Under the 2 mm steel deck of a small printer hangs the motor that drives its bed, and this part carries it so that the belt can be tensioned from above. From the motor's axis, x along the belt's pull: the motor is a NEMA 17, 42.3 mm square, shaft up, with a 22 mm pilot and M3 threads on a 31 mm square; the deck has four slots for M3 screws at (±10, ±25), giving 1.5 mm of movement along x; two screw heads, 7.6 mm across, hang 2.2 mm below the deck at (-17.5, ±9); and a tie 2.5 mm wide, which holds the mains cord under the deck at (-20, -33), reaches to y = -29 at this part's level. The belt pulls the shaft with up to 40 N, about 20 mm above this part, in a dry base closed from below; 3,000 a year.

The motor must slide as a unit while its screws are turned from above, so the threads belong in this part. I use a flat plate of 2 mm DC01, 42 x 60 mm, cut by laser, with four M3 clinch nuts under the deck's slots. Their bodies hang beside the motor: the centres are 25 mm out, a nut's radius is 3.15 mm and the motor reaches 21.15 mm, which leaves 0.7 mm.

The two screw heads under the deck would foul the plate, so 3 mm spacers hold it down and clear them by 0.8 mm. The motor's own screws are countersunk, which keeps that gap free.

The belt's 40 N at 20 mm tips the plate with 800 N mm. Two screws on each side, 20 mm apart along the pull, take it with 800 / (2 x 20) = 20 N each, which is little for M3.

The middle hole is 22.3 mm and centres the motor on its pilot. The corners are cut off by 6 mm: a square one would run into the mains cord's tie, and the cut clears it by over 1 mm at either end of the slots. Edges are tumbled and the plate is powder-coated.

CAD program (OpenSCAD, mm):

```openscad
// Y motor plate. The motor's flange lies against z = 0.

$fn = 96;
eps = 0.01;

T = 2;
M3 = 3;
SINK_HOLE = 3.6;
SINK = 2.24 * M3;  // countersink for ISO 10642 M3
CLINCH_HOLE = 4.2;
MOTOR_HOLES = 31;
PILOT = 22;
Y_PLATE = [42, 60];  // the plate slides under the deck, so that the belt is set from above
Y_PLATE_HOLES = [20, 50];
CORNER = 6;

// The four corners of a hole pattern.
module grid(across, along) {
    for (i = [-1, 1], j = [-1, 1])
        translate([i * across / 2, j * along / 2])
            children();
}

// What a countersink for an M3 screw takes from a sheet whose face is z = 0.
module countersunk(t) {
    sink_depth = (SINK - SINK_HOLE) / 2;
    translate([0, 0, -t - eps])
        cylinder(d = SINK_HOLE, h = t + 2 * eps);
    translate([0, 0, -sink_depth])
        cylinder(r1 = SINK_HOLE / 2, r2 = SINK / 2 + eps, h = sink_depth + eps);
}

module blank() {
    difference() {
        hull() {
            square([Y_PLATE[0] - 2 * CORNER, Y_PLATE[1]], center = true);
            square([Y_PLATE[0], Y_PLATE[1] - 2 * CORNER], center = true);
        }
        circle(d = PILOT + 0.3);
        grid(Y_PLATE_HOLES[0], Y_PLATE_HOLES[1])
            circle(d = CLINCH_HOLE);
    }
}

difference() {
    linear_extrude(T)
        blank();
    grid(MOTOR_HOLES, MOTOR_HOLES)
        translate([0, 0, T])
            countersunk(T);
}
```
